At the front of a robot's wrist, a crossed roller bearing carries the turning tool flange, and this piece holds the bearing's outer ring in place and carries the seal in front of it. From the housing's 130 mm round front face, the 120 mm outer ring stands out 12 mm, with eight plain holes for M5 on a 105 mm circle in line with threads in the housing. The flange is 80 mm across and takes an 80 × 92 × 7 mm lip seal; a turning adapter begins 32 mm out. Tilt reaches 80 N m, spatter and dust are constant, and 400 are made a year.

Every surface is round about one axis, so the cover is turned from 6061 tube and then drilled. Tilt adds only 4 × 80 / (8 × 0.105) ≈ 380 N to the most loaded screw, which aluminium bears easily.

The cover must press on the bearing and not on the housing. Its rim therefore ends 0.3 mm short of the housing face, while its inner shoulder lies on the ring. Outside it is 130 mm, flush with the housing, and it ends 31 mm out, 1 mm before the adapter. The seal's 92 mm seat opens to the front, where a worn seal is reached. The M5 heads are sunk 6 mm in 10 mm counterbores; 1.5 mm of wall is left between them and the seal's seat, and only 0.5 mm at the front face, where the seat's mouth is chamfered by 1 mm. That edge is the thinnest place, and the seal does not press on it.

CAD program (FreeCAD, mm):

```python
"""Bearing cover. Its axis is z, which points out of the housing; the housing's front face is at z = 65."""

import FreeCAD as App
import Part
from FreeCAD import Vector
import math

FLANGE_L = 100
CLEARANCE = {5: 5.5}
COUNTERBORE = {5: 10}


def circle(z, pcd, count, start=0.0):
    angles = [math.radians(start + 360 * k / count) for k in range(count)]
    return [Vector(pcd / 2 * math.cos(a), pcd / 2 * math.sin(a), z) for a in angles]


def turn(points):
    """Revolves an (r, z) outline about z."""
    corners = [Vector(r, 0, z) for r, z in points]
    outline = Part.makePolygon(corners + corners[:1])
    return Part.Face(outline).revolve(Vector(0, 0, 0), Vector(0, 0, 1), 360)


RING_R = 65
RING_S = (18, 65)
BEARING_6, BEARING_6_S = (55, 120, 15, 85), 62
BEARING_6_SCREW = 5
BEARING_6_SEATS = circle(BEARING_6_S + 28, 105, 8, 22.5)
BEARING_6_END = BEARING_6_S + BEARING_6[2]

start, end = RING_S[1] + 0.3, FLANGE_L - 4
lip = FLANGE_L - 11
edge = 1
bearing_r, lip_r, mouth_r = (BEARING_6[1] + 0.1) / 2, 88 / 2, 92 / 2

# Every corner that stands out is chamfered.
outside = [
    (RING_R - edge, start),
    (RING_R, start + edge),
    (RING_R, end - edge),
    (RING_R - edge, end),
]
inside = [
    (bearing_r + edge, start),
    (bearing_r, start + edge),
    (bearing_r, BEARING_6_END),
    (lip_r + edge, BEARING_6_END),
    (lip_r, BEARING_6_END + edge),
    (lip_r, lip - edge),
    (lip_r + edge, lip),
    (mouth_r, lip),
    (mouth_r, end - edge),
    (mouth_r + edge, end),
]
piece = turn(outside + inside[::-1])

# Counterbores for the heads
piece = piece.cut([Part.makeCylinder(COUNTERBORE[BEARING_6_SCREW] / 2, 6, s) for s in BEARING_6_SEATS])

# Clearance holes, from the seats down
piece = piece.cut([Part.makeCylinder(CLEARANCE[BEARING_6_SCREW] / 2, 13, s, Vector(0, 0, -1)) for s in BEARING_6_SEATS])

result = piece
Part.show(result)
```
